The dust bin of a robot vacuum has a snap-on lid that the user opens to wash it. Air must enter only through the bin's inlet, so the lid needs a seal that stays with it.

Plan sizes in mm, x from the centre line, y rearward from the wheel axle:
- Bin rim: flat. Side walls from x 36 to 38.2 on both sides, front wall y 29.8 to 32, rear wall y 137.1 to 138.7. Behind the rear wall, from y 139 and at the seal's height, lies the pivot of the emptying flap, x -19.7 to 19.7.
- Lid: flat, 1.4 mm above the rim when shut. The hooks keep it from rising; only the seal keeps it from sinking.
- Two snap hooks pass down through slots at x 36 to 40, y 49.6 to 56.4, left and right. The seal must run inside them; there the rim has ledges from x 32.8, y 46 to 60.
- Four hooks in all hold the lid, so the seal may push only lightly.
- Suction 6,000 Pa in cleaning and up to 15,000 Pa while the dock empties the bin, dust, water when washed.
- One per robot, 200,000 a year.

A light push over a long rim calls for soft foam. The seal is die-cut in one piece from polyurethane sealing foam 2 mm thick. The 1.4 mm gap squeezes it by 30%, enough to follow a moulded rim that isn't quite flat.

The band is 1.8 mm wide, which fits the 2.2 mm side walls; at the front and the rear it bears on 1.3 mm and hangs 0.5 mm over the bin's edge. The rear run lies at y 136.6 to 138.4, which leaves 0.6 mm to the flap's pivot. Flush with the inner face of the 1.6 mm rear wall, it would hang 0.2 mm behind that wall, only 0.1 mm from the pivot, so a band stuck on slightly askew would rub there and could keep the flap from shutting. The band's area is about 670 mm². If the foam gives 10 kPa at that squeeze, it lifts the lid with 7 N, shared by four hooks.

Suction would overload the foam if it carried the lid alone. On the 6,700 mm² of lid inside the band, its air outlet left out, 6,000 Pa presses with 40 N and emptying with up to 100 N, which is 60 and 150 kPa on the band. That would crush the foam far past 30%, and it might stay flattened. So the seal relies on stops in both neighbours. The bin's designer is asked for upright ribs inside all four walls, 1.2 mm thick and standing 2 mm into the bin, which end at rim height. They stand at most 20 mm apart, with the hooks' ledges and the pivots of the inlet's flap between them, and the one over the emptying port ends above its opening. The lid's designer is asked for a rib 1.3 mm high and 1 mm wide that lies on them, 0.5 mm inside the band, and breaks off at the hooks' ledges. The model still lacks the ribs in both parts, and they must be there before the seal is made. The lid then sinks by 0.1 mm before the ribs carry it, and the foam beside them is squeezed by about 35%. Four single stops wouldn't do: across 60 mm between two of them the 2 mm lid would sag by more than 1 mm in emptying and crush the foam there. Across 20 mm it sags by less than 0.1 mm, which keeps the squeeze below 40% there too.

On each side the band steps in to x 32.8 and runs along the ledge, so the hook's slot lies outside the sealed room. A straight band would be cut by the slot and leak there.

Die cutting follows this outline at no extra effort. The band is narrow and floppy, so it is stuck to the lid; placing it straight is the delicate step.

CAD program (build123d, mm):

```python
"""Bin gasket. Soft foam under the lid's edge, squeezed by 30%.."""

from build123d import *

def both(*points):
    """The points and their mirror images on the robot's right."""
    return [(side * x, y) for x, y in points for side in (1, -1)]


RIB = 1.6
DRAFT = 0.6
NOSE_FRONT = 29.8
BIN_HALF = 36
SEAT_Y = 138.7
LATCH_Y = 53
LATCH_W = 6


def oblong(x0, x1, y0, y1, radius=0):
    with BuildSketch() as sketch:
        with Locations(((x0 + x1) / 2, (y0 + y1) / 2)):
            RectangleRounded(abs(x1 - x0), abs(y1 - y0), radius) if radius else Rectangle(abs(x1 - x0), abs(y1 - y0))
    return sketch.sketch


def tiles(points, width, depth, radius=0):
    with BuildSketch() as sketch:
        with Locations(*points):
            RectangleRounded(width, depth, radius) if radius else Rectangle(width, depth)
    return sketch.sketch


def prism(sketch, start, end, draft=DRAFT, on=Plane.XY):
    """The sketch extruded from one height to another; its sides lean in toward the end by the draft."""
    way, solids = Vector(0, 0, end - start), []
    for face in sketch.faces():
        solid = Solid.extrude(Pos(0, 0, start) * face, way)
        if draft:
            sides = [f for f in solid.faces() if f.bounding_box().size.Z > 1e-3]
            solid = solid.draft(sides, Plane((0, 0, start), z_dir=way), draft)
        solids.append(on * solid)
    return solids


def pad(sketch, start, end, draft=DRAFT, on=Plane.XY):
    add(prism(sketch, start, end, draft, on))


def bin_mouth(grow=0):
    """What the bin's gasket encloses; the walls step in behind the front hooks, and the rear run keeps clear of the emptying flap's pivot."""
    return oblong(-BIN_HALF - grow, BIN_HALF + grow, NOSE_FRONT + 2.7 - grow, SEAT_Y - RIB - 0.5 + grow) - tiles(both((BIN_HALF + 1, LATCH_Y)), 8.4 - 2 * grow, LATCH_W + 8 - 2 * grow)


with BuildPart() as gasket:
    pad(bin_mouth(1.8) - bin_mouth(), 0, 2, 0)

result = gasket.part
```
